- The tongue of a quarter-turn lock. It holds a cabinet door shut and draws it onto its foam gasket, which has to be squeezed by 2.5 mm.
- Datum: lock axis, and the door's outer face; depths run into the cabinet.
- The lock's turning plug ends at depth 22. From there an 8 mm square with rounded corners runs on to 25.9. An M4 screw with a 12 mm washer closes its end.
- The cabinet's lip, 2 thick, has its free edge 50 to the left of the axis. Its back face is at depth 22 with the door fully shut.
- The cabinet's side wall is 66 to the left of the axis.
- Open, the tongue points down; the key turns it clockwise, 90°, to point left.
- Turned by hand, a few times a week. 60 a year.

Drawing the door in is the real task. Before locking, the gasket holds the door 2.5 mm too far out, so a flat tongue would hit the lip's edge.

The leading edge is therefore ground to a 21° bevel on the side that meets the lip. It rises from 0.5 to the full 4 mm over 9.1 mm of width. The thin edge is meant to slip behind the lip, and the slope to pull the door in as the key turns.

The edge has to be this thin to get in by itself. With the door 2.5 mm out, only 26 - 22 - 2.5 = 1.5 mm of the tongue's thickness fits behind the lip. The tongue's rounded corner arrives first; it is 0.9 thick there, and passes 0.6 behind the lip. With a 15° bevel that starts at 1.5, the corner would be 1.8 thick and catch the lip by 0.3.

The blank is 4 mm S235, laser cut and zinc plated. Four millimetres is 0.1 more than the lock's square is long, so screw and washer clamp the tongue and not the square. Sheet of this thickness may be 0.2 under size, so the blanks are cut from a sheet that measures at least 3.95. It reaches 59 from the axis: 9 behind the lip, and 7 clear of the side wall. The square hole is 8.2, for an easy fit without much play.

CAD program (OpenSCAD, mm):

```openscad
// Lock cam, seen from outside the door and pointing left, as when locked.
// The origin is on the lock's axis at depth 26; z runs outward, so the face at z = CAM_T lies at depth 22.

$fn = 96;

CAB_W = 346;
CAB_LIP = 18;
LOCK_AT = [-105, -20];
CAM_W = 20;
CAM_T = 4;
CAM_EDGE = 0.5;
CAM_RAMP = 21;
CAM_REACH = CAB_W / 2 - CAB_LIP + LOCK_AT[0] + 9;
eps = 0.01;

function both(size) = [-size / 2, size / 2];

// A box between limits, with its upright edges rounded.
module block(xs, ys, zs, radius) {
    translate([xs[0], ys[0], zs[0]])
        linear_extrude(zs[1] - zs[0])
            offset(r = radius) offset(delta = -radius)
                square([xs[1] - xs[0], ys[1] - ys[0]]);
}

ramp = (CAM_T - CAM_EDGE) / tan(CAM_RAMP);

difference() {
    block([-CAM_REACH, CAM_W / 2], both(CAM_W), [0, CAM_T], 3);
    block(both(8.2), both(8.2), [-eps, CAM_T + eps], 1);

    // draws the door in
    translate([-CAM_REACH - eps, 0, 0])
        rotate([90, 0, 90])
            linear_extrude(CAM_REACH + CAM_W)
                polygon([
                    [CAM_W / 2 + eps, CAM_EDGE - eps * tan(CAM_RAMP)],
                    [CAM_W / 2 + eps, CAM_T + eps],
                    [CAM_W / 2 - ramp - eps / tan(CAM_RAMP), CAM_T + eps]
                ]);
}
```
